A support inside a robot's outer arm for the cable conduit's swivel, the user's connector panel and the plastic cover. Datum: elbow axis at the arm's deck, x toward the tool.
- Swivel: M40 thread on the axis, seated 187.5 mm up.
- Panel: 116 x 84 mm, underside centred at x = 241, 170 mm up, sloping down 12.3° toward the tool. Its connectors reach through an 86 x 50 mm area.
- Cover screws, M3: on a 56 mm square round the swivel, and 104 x 74 mm round the panel's centre. Two more hold the panel, 53 mm either side of its centre.
- A motor at x = 151 reaches 176 mm up.
- Deck threads, M4, at x = −61, y = ±16. Two uprights at x = 252, y = ±41.5 support the panel's sides.
- The conduit and its lines weigh about 1 kg and pull about 30 N at full swing.
- It must conduct to earth. 400 a year.

One strip can reach all three seats: a foot behind the elbow, a leg up, a level top and a slope. It is laser-cut from 3.04 mm mild steel and bent three times, by 90°, 90° and 12.3°. One piece holds swivel and panel in a fixed relation, so the cover's eight screw holes line up.

The sheet is thick enough for six full turns of M3 thread, so the cover and panel need no loose nuts. The top's underside lies 184.5 mm above the deck; the slope already begins over the motor and clears it by about 4 mm.

The strip is 46 mm wide at the foot, 68 mm at the swivel and 86 mm at the panel, where its edges just cover the two uprights. A 40.4 mm hole takes the swivel, and a 94 x 58 mm window passes the connectors. Zinc plating keeps the steel conductive, and a hole beside the swivel takes the earth stud.

The model, in build123d:

```python
"""Harness bracket. x = 0 is the elbow axis; z = 0 is the arm's underside, 82 mm below the deck."""

import math
from typing import NamedTuple
from build123d import *

PITCH = {3: 0.5, 4: 0.7, 5: 0.8, 6: 1, 8: 1.25, 10: 1.5, 16: 2}
CLEARANCE = {3: 3.4, 4: 4.5, 5: 5.5, 6: 6.6, 10: 11}
SHEET = 2.28
PLATE = 3.04
CONDUIT_THREAD = 40
DECK = 82
LEDGE_T = 10
ARCH_X, ARCH_TOP, ARCH_R = 55, 282, 880
PANEL_X = 243
PANEL_SINK = 8
PANEL_WINDOW = (92, 62, 4)
PANEL_L = 116
PANEL_SCREWS = (104, 74)
FITTING_SCREWS = (56, 56)
BRACKET_TOP, BRACKET_REAR, BRACKET_REAR_TOE, BRACKET_BEND, BEND_K = 269.5, -48, -68, 3.5, 0.43
BRACKET_HALVES = 23, 34, 43  # foot, top, slope
PLATE_HALF = 59


def up(z):
    return Plane.XY.offset(z)


def pairs(xs, y):
    return [(x, side * y) for x in xs for side in (1, -1)]


def corners(length, width, x=0):
    return pairs((x - length / 2, x + length / 2), width / 2)


class Holes(NamedTuple):
    """Like holes in a face whose normal points out of the metal. kind: drill, flat, ream or tap."""
    face: Plane
    at: list
    d: float
    depth: float
    kind: str = "drill"
    blind: bool = False

    @property
    def drilled(self):
        """Depth of the full drill: a blind thread has three more pitches under it."""
        return self.depth + (3 * PITCH[self.d] if self.kind == "tap" and self.blind else 0)

    def seats(self, height=0):
        """Places for the screws, at a height over the face."""
        return [self.face.location * Pos(x, y, height) for x, y in self.at]


def drill(*sets):
    for holes in sets:
        with Locations(*holes.seats(-holes.depth / 2)):
            Cylinder(holes.d / 2, holes.depth, mode=Mode.SUBTRACT)
        if holes.drilled > holes.depth:
            with Locations(*holes.seats(-holes.drilled / 2)):
                Cylinder((holes.d - PITCH[holes.d]) / 2, holes.drilled, mode=Mode.SUBTRACT)


BRACKET_TAPS = Holes(up(DECK), pairs([BRACKET_REAR_TOE + 7], 16), 4, LEDGE_T, "tap")
PANEL_SLOPE = math.degrees(math.asin((PANEL_X - ARCH_X) / ARCH_R))
PANEL_FACE = Plane(Pos(ARCH_X, 0, ARCH_TOP - ARCH_R) * Rot(0, PANEL_SLOPE, 0) * Pos(0, 0, ARCH_R - PANEL_SINK))
PORT_PLAY = 0.4
PANEL_FIXING = [(side * (PANEL_L / 2 - 5), 0) for side in (1, -1)]
SLOPE_FACE = PANEL_FACE.offset(-SHEET)
BRACKET_TOP_TAPS = Holes(up(BRACKET_TOP), corners(*FITTING_SCREWS), 3, PLATE, "tap")
BRACKET_SLOPE_TAPS = Holes(SLOPE_FACE, corners(*PANEL_SCREWS) + PANEL_FIXING, 3, PLATE, "tap")
BRACKET_EARTH_HOLE = Holes(up(BRACKET_TOP), [(70, 0)], 4, PLATE)
BRACKET_FOOT_HOLES = Holes(up(DECK + PLATE), BRACKET_TAPS.at, CLEARANCE[4], PLATE)
FALL = math.tan(math.radians(PANEL_SLOPE))


class Leg(NamedTuple):
    """A flat stretch of a bent plate: its place, where it starts in the blank, its length, and the bend after it."""
    place: Location
    start: float
    length: float
    bend: float


def bend_allowance(angle):
    return math.radians(abs(angle)) * (BRACKET_BEND + BEND_K * PLATE)


def legs_along(points, bends):
    """The stretches of a plate whose middle follows a line of (x, z), with a bend at each corner."""
    line, half = [Vector(x, 0, z) for x, z in points], PLATE / 2
    legs, start, heading, before = [], 0, 0, 0
    for a, b, bend in zip(line, line[1:], (*bends, 0)):
        after = (BRACKET_BEND + half) * math.tan(math.radians(abs(bend) / 2))
        legs.append(Leg(Pos(a) * Rot(0, -heading, 0) * Pos(before - start, 0, -half), start, (b - a).length - before - after, bend))
        start, heading, before = start + legs[-1].length + bend_allowance(bend), heading + bend, after
    return legs


def fold(flat, legs):
    for leg in legs:
        stretch = flat & Face.make_rect(leg.length, 4 * PLATE_HALF).moved(Pos(leg.start + leg.length / 2, 0))
        sheet = extrude(stretch, PLATE, dir=(0, 0, 1), mode=Mode.PRIVATE)
        add(sheet.moved(leg.place))
        if leg.bend:
            hinge = Axis((leg.start + leg.length, 0, PLATE + BRACKET_BEND if leg.bend > 0 else -BRACKET_BEND), (0, -math.copysign(1, leg.bend), 0))
            add(revolve(sheet.faces().group_by(Axis.X)[-1], hinge, abs(leg.bend), mode=Mode.PRIVATE).moved(leg.place))


def blank(side):
    """A flat pattern that is symmetric about its length, from the corners of one side."""
    Polygon(*[(s, -y) for s, y in side], *[(s, y) for s, y in side[::-1] if y], align=None)


def bracket_legs():
    """Foot, rear leg, top and slope."""
    half, slope = PLATE / 2, SLOPE_FACE.offset(-PLATE / 2)
    foot, top, rear, end = DECK + half, BRACKET_TOP - half, BRACKET_REAR + half, slope.from_local_coords((PANEL_L / 2 + 1, 0, 0))
    return legs_along([(BRACKET_REAR_TOE, foot), (rear, foot), (rear, top), (end.X - (top - end.Z) / FALL, top), (end.X, end.Z)], [90, -90, -PANEL_SLOPE])


def bracket_flat():
    _, rear, top, slope = bracket_legs()
    toe, narrow, wide = BRACKET_HALVES
    along = lambda leg, point: (leg.place.inverse() * Pos(point)).position.X
    with BuildSketch() as flat:
        blank([(0, toe), (rear.start + 20, toe), (rear.start + 50, narrow), (top.start + top.length - 60, narrow), (top.start + top.length - 20, wide), (slope.start + slope.length, wide)])
        fillet(flat.vertices(), 2)
        with Locations((along(top, (0, 0, BRACKET_TOP)), 0)):
            Circle((CONDUIT_THREAD + PORT_PLAY) / 2, mode=Mode.SUBTRACT)
        with Locations((along(slope, SLOPE_FACE.origin), 0)):
            RectangleRounded(PANEL_WINDOW[0] + 2, PANEL_WINDOW[1] - 4, 4, mode=Mode.SUBTRACT)
    return flat.sketch


with BuildPart() as part:
    fold(bracket_flat(), bracket_legs())
    drill(BRACKET_TOP_TAPS, BRACKET_SLOPE_TAPS, BRACKET_EARTH_HOLE, BRACKET_FOOT_HOLES)

result = part.part
```
